- Joins a plane's cutter to the chip breaker on top of it. The owner slackens it at every honing.
- Enters from below, through a slot 8.2 mm wide in the 1.8 mm cutter, and threads into the breaker, 2 mm thick.
- The head must pass a 14 mm eye at the end of that slot and bear on both sides of the slot.
- Below the cutter is a recess 3.5 mm deep, 15 mm wide and 18 mm long. The pair slides 2.3 mm one way and 1.4 mm the other with the head in it.
- Above the breaker, the tip may stand out 0.7 mm at most, as another piece passes over it.
- Driven with a flat screwdriver.
- Needed: 1,500 a year.

Only 2 mm of breaker is there to hold a thread, so I make the screw wide and fine: M8 x 0.75 gives about 2.5 full turns in the sheet, and 8 mm still passes the cutter's slot.

The head is 12 mm across. It passes the 14 mm eye and bears on 1.9 mm of steel on each side of the slot. Its height of 3 mm leaves 0.5 mm in the recess, and there is 6 mm of free length for the 3.7 mm of sliding. The driver's slot is 1 mm wide and 1.4 mm deep.

Under the head the shank is 4.2 mm long. The two plates take 3.8 mm, so the tip stands out 0.4 mm and the thread is full through all but the last 0.2 mm of the breaker. A 1.3 mm relief under the head lies within the cutter's thickness, where no thread is wanted. It is turned from free-cutting steel bar.

The part in CadQuery (millimetres):

```python
"""Breaker screw, drawn head up; in the plane it is turned over, with its tip on top. The head bears on the cutter at z = 0."""

import math

import cadquery as cq

PITCH = {4: 0.7, 5: 0.8, 7: 1, 8: 0.75}
breaker_screw_d = 8
breaker_screw_l = 4.2
breaker_head_d, breaker_head_h, breaker_dome = 12, 3, 0.4
drive_w, drive_depth, relief_w = 1, 1.4, 1.3  # screwdriver slots, thread reliefs


def relief(d, pitch):
    """The groove in which a thread ends, under a shoulder at z = 0."""
    return (
        cq.Workplane("XY")
        .circle(d / 2 + 1)
        .circle(d / 2 - 0.7 * pitch)
        .extrude(-relief_w)
    )


def slotted_screw(d, pitch, length, head_d, head_h, dome, slot=(drive_w, drive_depth)):
    tip = 0.75 * pitch
    slot_w, slot_depth = slot
    dome_r = ((head_d / 2) ** 2 + dome**2) / (2 * dome)
    dome_mid = (head_d / 4, head_h - dome_r + math.sqrt(dome_r**2 - (head_d / 4) ** 2))
    body = (
        cq.Workplane("XZ")
        .moveTo(0, -length)
        .lineTo(d / 2 - tip, -length)
        .lineTo(d / 2, tip - length)
        .lineTo(d / 2, 0)
        .lineTo(head_d / 2, 0)
        .lineTo(head_d / 2, head_h - dome)
        .threePointArc(dome_mid, (0, head_h))
        .close()
        .revolve(360, (0, 0), (0, 1))
    )
    drive = (
        cq.Workplane("XY", origin=(0, 0, head_h))
        .rect(2 * head_d, slot_w)
        .extrude(-slot_depth)
    )
    return body.cut(drive)


screw = slotted_screw(
    breaker_screw_d,
    PITCH[breaker_screw_d],
    breaker_screw_l,
    breaker_head_d,
    breaker_head_h,
    breaker_dome,
)

result = screw.cut(relief(breaker_screw_d, PITCH[breaker_screw_d]))
```
